Design the support that holds a plug-in meter's socket off the back of a steel cabinet and takes the push when the meter is driven home with up to 445 N. All places are from the meter's axis and the inside of the back, which has 5 mm locating pegs at x = ±80 mm. A 1.5 mm steel meter rest lies on the support with its underside 70.5 mm out, and the meter stops on the rest's two wings at x = ±79; on the rest stand two moulded blocks at x = ±36.5, and 4.8 mm tapping screws at y = ±17 go through block and rest into the support. Live screw heads in the blocks come back to 87.5 mm out and need 9.5 mm of air to earthed metal; four per cabinet, 8,000 a year, in damp air.

A push of 445 N, 70 mm in front of a thin back, calls for legs close to the load. The bridge is a hat of 1.5 mm galvanised steel, cut in a die for 8,000 a year and folded on the brake.

The legs stand at x = ±68, so each wing of the meter rest bears only 11 mm outside a leg. The deck is 76 mm long, and 68.4 mm of that is left at a pair of screw holes. With the push shared evenly by both wings, and no help from the rest, it would see 222 x 11 / (68.4 x 1.5² / 6) = 95 MPa, which this sheet bears.

The harder case comes before the meter reaches the wings: its blades then push on the jaws in the blocks, 31.5 mm inside the legs. On free ends the deck would see 222 x 31.5 / (68.4 x 1.5² / 6) = 273 MPa, too much for this sheet, so it needs the legs to hold its ends. With the feet taken as hinges, each bend carries 222 x 31.5 x 104.5 / 136 / (1 + 2 x 69 / (3 x 136)) = 4,015 Nmm. That is 4,015 / (76 x 1.5² / 6) = 141 MPa at the bends, and leaves (6,993 - 4,015) / (68.4 x 1.5² / 6) = 116 MPa under the blocks. Such sheet commonly yields above 200 MPa, so it bears this too, even without the rest's help.

The feet turn outward, where welding electrodes reach them from the front. A 5.4 mm hole in each drops over its peg, so the welds cannot shift the socket. Four 3.8 mm pilot holes take the block screws. The live screw heads stay 17 mm in front of the deck.

CAD program (build123d, mm):

```python
"""Socket bridge."""

from build123d import *

WIDTH = 1348
SHEET = 1.5
BEND = 2
HALF = SHEET / 2
PILOT = 3.8
PEG_HOLE = 5.4
SOCKET_BRIDGE_H, SOCKET_BRIDGE_L, SOCKET_PEGS = 70.5, 76, [(-80, 0), (80, 0)]
JAW_X = 36.5
BLOCK_SCREW_Y = 17
BLOCK_SCREWS = [(x, y) for x in (-JAW_X, JAW_X) for y in (-BLOCK_SCREW_Y, BLOCK_SCREW_Y)]
CUT = Mode.SUBTRACT
ACROSS = {"x": (Plane.YZ, Vector(1, 0, 0)), "y": (Plane.XZ, Vector(0, 1, 0)), "z": (Plane.XY, Vector(0, 0, 1))}


def prism(sketch, axis, start, end, mode=Mode.ADD):
    """A sketch in the two other coordinates, extruded along the axis."""
    plane, way = ACROSS[axis]
    extrude(Pos(way * start) * (plane * sketch), end - start, dir=way, mode=mode)


def rounded(points, r):
    """The edges of a polyline whose corners are arcs of radius r."""
    points = [Vector(p) for p in points]
    ends = [points[0]]
    with BuildLine() as path:
        for before, corner, after in zip(points, points[1:], points[2:]):
            a, b = (corner - before).normalized(), (after - corner).normalized()
            setback = r * (a - b).length / (a + b).length
            Line(ends[-1], corner - a * setback)
            ends.append(corner + b * setback)
            TangentArc(corner - a * setback, ends[-1], tangent=a)
        Line(ends[-1], points[-1])
    return path.edges()


def strip(edges, axis, start, end, t):
    """Sheet of thickness t about a centre line."""
    with BuildSketch() as section:
        trace(edges, t)
    prism(section.sketch, axis, start, end)


def fold(points, axis, start, end, t=SHEET, r=BEND):
    """Bent sheet through the corners of its centre line."""
    strip(rounded(points, r + t / 2), axis, start, end, t)


def both(points):
    """The right half of a symmetric line, from the middle outward, with its left half before it."""
    return [(-x, y) for x, y in reversed(points)] + list(points)


def holes(d, places, axis="z", start=-WIDTH, end=WIDTH, mode=CUT):
    with BuildSketch() as sketch, Locations(*places):
        Circle(d / 2)
    prism(sketch.sketch, axis, start, end, mode)


def hat(rise, length, pegs):
    """A bridge on two feet, located by pegs of the back."""
    leg, toe = pegs[-1][0] - 12, pegs[-1][0] + 8
    fold(both([(leg, rise - HALF), (leg, HALF), (toe, HALF)]), "y", -length / 2, length / 2)
    holes(PEG_HOLE, pegs)


with BuildPart() as bridge:
    hat(SOCKET_BRIDGE_H, SOCKET_BRIDGE_L, SOCKET_PEGS)
    holes(PILOT, BLOCK_SCREWS)

result = bridge.part
```
